- Two outer arms of a scissor lift must move as one frame. This part joins them.
- Datum: the arms' upper pivots, on the arms' centreline.
- The arms are 25 mm plates with inner faces 451 mm apart.
- Lugs around the pivots take up the first 50 mm along the arms.
- With the lift down, the arms lie 6 degrees from the horizontal and the underside of the deck is 40 mm above the pivots. The inner pair of arms, just inside the outer one, crosses 700 mm from the datum; its arms taper from 140 mm deep there to 70 mm at their ends.
- Load: the deck carries 3 t. Take a tenth of that, 3 kN, as a sideways push at the pivots when a shell is set down.
- Three a year, painted steel.

The tie keeps the arms parallel and stops one from running ahead of the other, so it needs stiffness in bending and in twist. A closed square tube gives both: 60 x 60 x 5 mm in S235, sawn square to 451 mm and welded between the arms.

It is centred 130 mm from the pivots. That is close to where the sideways push comes in, clear of the lugs, and far enough from the crossing that the inner arms pass it with about 40 mm to spare when the lift is down. The tube's top then stays about 20 mm below the deck.

The arms are held sideways where they cross the inner pair, 700 mm from the push, and the tie must keep them square over that whole length: 3 kN at 700 mm is 2.1 kN m. Even if one end of the tie takes all of it, with a section modulus of 16.8 cm³ the stress is 125 MPa, against a yield point of 235 MPa.

Plain square ends are enough, because the arms are flat and parallel there. The tube needs no holes, and the arms' own plates close its ends.

CAD program (build123d, mm):

```python
"""Outer tie."""

from build123d import *

X = Vector(1, 0, 0)
CUT = Mode.SUBTRACT
ARM_T = 25
ARM_X = 212.5
ARM_GAP = 0.5
OUTER_ARM_X = ARM_X + ARM_T + ARM_GAP
OUTER_TIE = (60, 60, 5)
OUTER_TIE_AT = 70


def box_section(plane, w, h, wall):
    with BuildSketch(plane) as section:
        RectangleRounded(w, h, 2 * wall)
        RectangleRounded(w - 2 * wall, h - 2 * wall, wall, mode=CUT)
    return section.sketch


def tube_along(way, start, length, size):
    """A hollow section from a point along an axis; size is its width on the next axis, on the one after, and its wall."""
    extrude(box_section(Plane(start, x_dir=Vector(way.Z, way.X, way.Y), z_dir=way), *size), amount=length)


half = OUTER_ARM_X - ARM_T / 2
with BuildPart() as tube:
    tube_along(X, (-half, OUTER_TIE_AT + OUTER_TIE[0], 0), 2 * half, OUTER_TIE)

result = tube.part
```
